One plate a year must fix a tilt servo to its post and hold the gear centres at 64 mm. Datum is the tilt axis; x rearwards, z up.

The plate lies on the inner face of a post 32 mm wide; an arm swings 5 mm inside that face. A 23.97 mm bearing spigot projects 3 mm there. M4 screws come through the post at (±8.5, -36) and (0, -53); a 12 mm pin collar stands at (0, -25).

The servo is on the post's side, its output at (64, 0). From the output: the case spans x -44.75 to 13.75 and z ±16.75, with 3 mm corners; M2.5 threads at x 10.5 and -21.5, z ±13.5; a 26 mm horn turns, its face 3 mm out of the case, and on it sits a pinion whose 27.5 mm hub has a 0.3 mm chamfer. On the arm's side a pinion bridge has M4 threads at (-5, -25) and (5, 25), and 3 mm dowels at (5, -25) and (-5, 25).

An M5 screw for trim weights enters at (-27, -4). Peak tooth force is 665 N. Extra weight here is welcome.

There are 5 mm between post and arm, so the plate is 4 mm thick and leaves 1 mm to run. Steel suits it: M4 and M5 threads hold in 4 mm, and the weight is wanted on this side.

The outline is laser-cut, but a laser is too coarse for gear centres. The 24 mm bore for the spigot, a 1 mm deep nest for the servo's case and the two 3.02 mm dowel holes are therefore machined in one set-up. The nest has 0.05 mm of play, so the case locates the servo and its screws only clamp.

A 27 mm hole clears the horn, and a 13 mm one the pin's collar. The pinion's 27.5 mm hub is wider than the horn's hole and starts level with the plate's inner face. At a square edge only the hub's chamfer keeps it some 0.04 mm off, and a slightly thick plate or shallow nest makes it rub. The hole's edge on the arm's side therefore has a 1 mm chamfer at 45°, which leaves the hub 0.7 mm. Opening the hole right through would cut into the nest's end wall, 13.8 mm from the output. The post's three screws and the trim screw find threads in the plate; servo and bridge screws pass through. There is an 18 mm window in the web between the two axes. The plate narrows there to 40 mm and widens again round the servo.

CAD program (CadQuery, mm):

```python
"""Servo plate, drawn flat: the origin is on the tilt axis at the post's face, Y is the brief's z, and Z runs towards the arm.
The spigot's bore, the servo's nest and the bridge's dowel holes are cut in one set-up, and so fix the gears' centres."""

import cadquery as cq

CLEAR = {2: 2.4, 2.5: 2.9, 3: 3.4, 4: 4.5, 5: 5.5, 6: 6.6, 8: 8.4}
DOWEL_PLAY = 0.02
MODULE = 1
SECTOR_TEETH, SERVO_PINION_TEETH = 96, 32
SERVO_X = MODULE * (SECTOR_TEETH + SERVO_PINION_TEETH) / 2
PILOT_HOLE = 24
STOP_R = 25
PIN_COLLAR = (12, 4)
POST_BOLTS = [(-8.5, -36), (8.5, -36)]
SERVO_PLATE_BOLTS = [*POST_BOLTS, (0, -53)]
SERVO_SIZE, SERVO_NOSE, SERVO_CORNER = (58.5, 33.5, 44), 13.75, 3   # XM540 case
HORN_D = 26
HORN_EDGE = 1                               # chamfer of the horn's hole on the arm's side, clear of the pinion's hub
SERVO_BOLTS = [(x, z) for x in (10.5, -21.5) for z in (-13.5, 13.5)]
SERVO_NEST, NEST_PLAY = 1, 0.05             # the case is located in a milled pocket of its plate
BRIDGE_BOLTS = [(-5, -25), (5, 25)]
BRIDGE_DOWELS = [(5, -25), (-5, 25)]
BRIDGE_DOWEL = (3, 8)
SERVO_PLATE_T = 4
TRIM_AT = (-27, -4)
SERVO_PLATE_OUTLINE = [(-35, -12), (-16, -12), (-16, -43), (-6, -59), (6, -59), (16, -43), (26, -20), (42, -20), (52, -32), (76, -32), (82, -20), (82, 20), (76, 32),
                       (52, 32), (42, 20), (-10, 20), (-16, 14), (-16, 4), (-35, 4)]
SERVO_PLATE_WINDOW = (31, 18)               # place and size of a lightening hole


def servo_case(height, play=0):
    """The servo's case, seen along its output, which lies at the origin."""
    return (
        cq.Workplane("XY")
        .center(SERVO_NOSE - SERVO_SIZE[0] / 2, 0)
        .rect(SERVO_SIZE[0] + play, SERVO_SIZE[1] + play)
        .extrude(height)
        .edges("|Z")
        .fillet(SERVO_CORNER)
    )


plate = cq.Workplane("XY").polyline(SERVO_PLATE_OUTLINE).close().extrude(SERVO_PLATE_T).edges("|Z").fillet(2)
plate = plate.cut(servo_case(SERVO_NEST, NEST_PLAY).translate((SERVO_X, 0, 0)))

result = (
    plate.faces(">Z")
    .workplane(origin=(0, 0, 0))
    .pushPoints([(0, 0)])
    .hole(PILOT_HOLE)
    .pushPoints([(0, -STOP_R)])
    .hole(PIN_COLLAR[0] + 1)
    .pushPoints([(SERVO_PLATE_WINDOW[0], 0)])
    .hole(SERVO_PLATE_WINDOW[1])
    .pushPoints(SERVO_PLATE_BOLTS)
    .hole(4)
    .pushPoints([TRIM_AT])
    .hole(5)
    .center(SERVO_X, 0)
    .cskHole(HORN_D + 1, HORN_D + 1 + 2 * HORN_EDGE, 90)
    .pushPoints(SERVO_BOLTS)
    .hole(CLEAR[2.5])
    .pushPoints(BRIDGE_BOLTS)
    .hole(CLEAR[4])
    .pushPoints(BRIDGE_DOWELS)
    .hole(BRIDGE_DOWEL[0] + DOWEL_PLAY)
)
```
